The piece joins a wire to a contact pin and anchors both in a housing. Datum: its front face, against the pin's 5.5 mm shoulder.

The pin's tail enters it: 4.2 mm diameter for 0.5 mm, then 4.5 mm up to 3.5 mm. Round the piece, the housing's bore is 5.65 mm, widening to 6.5 mm between 1.2 and 4.0 mm. Four steel fingers, 1.8 mm wide and 0.2 thick, wait with their tips at 4.3 mm, closed to 5.5 mm diameter; they must catch the piece at any angle. Their hoop, 6.4 mm across inside, ends at 10.4 mm, and its claws at 11.4 mm. Behind it the bore is 7.15 mm up to 12.4 mm, then widens to 7.8 mm at 13.0 mm and slowly on to 7.9 mm at its end, at 26.8 mm.

The installer crimps on 2.5 to 6 mm² stranded copper with an ordinary open-barrel tool. It carries 30 A, with at least 4 mm² of section, and a 50 N tug on the wire. Volume is 500,000 a year at low cost.

Turning this from bar would waste most of the copper, so it is stamped from 0.46 mm copper strip in a progressive die, tinned, and rolled to a 5.5 mm tube with 7.3 mm² of section.

- The mouth is rolled in to 4.2 mm, behind the pin's shoulder, and locks in the groove. Soft solder fills the lap.
- Six wedge-shaped barbs, 0.35 mm high, spread the fingers on the way in. Their blunt faces, at 4.0 mm, then meet the fingertips. Each spans 36 degrees, so four fingers always find at least 0.85 mm² between them: 59 MPa at 50 N.
- From 10 mm the tube opens into a low neck. It keeps 4.0 mm², and as much is left at the barbs' sheared faces. That sets the barbs' height: at 0.4 mm they would leave only 3.5 mm² there, short of the 4 asked, and at 0.35 mm they still cover the fingertips.
- The crimp wings start at 13 mm, behind the hoop. They stand 2.5 mm above the axis, so even open they fit the 7.8 mm bore. Four ribs inside grip the strands.

CAD program (CadQuery, mm):

```python
"""Pin barrel."""

import cadquery as cq

EDGE = 0.3
HOLE_D = 4.2
PIN_L = 31.5
BARREL_D = 5.5
STRIP, SEAM = 0.46, 0.04
BARREL_AT = 14  # the dies can't step or dome a rolled tube, so the pin is headed, and its barrel closed round it and soft-soldered
BARBS = 6
BARB_ARC = 36
BARB_L = 2.5
BARB_H = 0.35  # higher barbs would leave less than 4 mm2 of copper at their faces
PIN_BARBS = 18
BARREL_BORE, ENTRY_L = BARREL_D - 2 * STRIP, 0.5  # the tube's mouth is rolled into the pin's groove
TAIL_L, NECK_H, WING_L, WING_SLANT = 7.5, 0.4, 4.5, 1.2  # the tail runs from the barrel to the end
WING_H = 2.5  # crimp for 2.5 to 6 mm2; its wings are low enough to lie in the housing's bore while still open
RIBS, RIB_PITCH, RIB_W, RIB_H, RIB_TOP = 4, 0.85, 0.4, 0.12, 1.6


def trough(x, length, d, wall, top):
    """A length of open crimp from x on: half a ring, and upright sides."""
    outer, inner = d / 2, d / 2 - wall
    return (
        cq.Workplane("YZ", origin=(x, 0, 0))
        .moveTo(-outer, top)
        .lineTo(-outer, 0)
        .threePointArc((0, -outer), (outer, 0))
        .lineTo(outer, top)
        .lineTo(inner, top)
        .lineTo(inner, 0)
        .threePointArc((0, -inner), (-inner, 0))
        .lineTo(-inner, top)
        .close()
        .extrude(length)
    )


def tail(length, d):
    """A low neck, and the crimp's two wings."""
    neck, wing = length - TAIL_L, length - WING_L
    above = (
        cq.Workplane("XZ")
        .polyline([(neck, NECK_H), (wing, NECK_H), (wing + WING_SLANT, WING_H), (neck, WING_H)])
        .close()
        .extrude(d, both=True)
    )
    return trough(neck, TAIL_L, d, STRIP, WING_H).cut(above)


def lanced(barrel, count, arc, root, face, height):
    """The barrel with a circle of wedges pushed out of its wall."""
    for r, outside in ((BARREL_D / 2, True), (BARREL_BORE / 2, False)):
        wedge = (
            cq.Workplane("XY")
            .polyline([(root, r), (face, r), (face, r + height)])
            .close()
            .revolve(arc, (0, 0, 0), (1, 0, 0))
        )
        for k in range(count):
            angle = 90 + 180 / count - arc / 2 + 360 / count * k
            turned = wedge.rotate((0, 0, 0), (1, 0, 0), angle)
            barrel = barrel.union(turned) if outside else barrel.cut(turned)
    return barrel


length = PIN_L - BARREL_AT
barbs = PIN_BARBS - BARREL_AT

end = length - TAIL_L
bore = (
    cq.Workplane("XY")
    .polyline([
        (0, 0),
        (0, (HOLE_D + EDGE) / 2),
        (EDGE, HOLE_D / 2),
        (ENTRY_L, HOLE_D / 2),
        (ENTRY_L, BARREL_BORE / 2),
        (end, BARREL_BORE / 2),
        (end, 0),
    ])
    .close()
    .revolve(360, (0, 0, 0), (1, 0, 0))
)
tube = (
    cq.Workplane("YZ")
    .circle(BARREL_D / 2)
    .extrude(end)
    .faces("<X")
    .edges()
    .fillet(EDGE)
    .cut(bore)
)

part = lanced(tube, BARBS, BARB_ARC, barbs - BARB_L, barbs, BARB_H).union(tail(length, BARREL_D))
for k in range(RIBS):
    x = length - RIB_PITCH * (k + 1) - RIB_W / 2
    part = part.union(trough(x, RIB_W, BARREL_BORE, RIB_H, RIB_TOP))
    part = part.cut(trough(x, RIB_W, BARREL_D, RIB_H, RIB_TOP))

seam = cq.Workplane("XY").box(2 * length, SEAM, BARREL_D, centered=(True, True, False))
result = part.cut(seam)
```
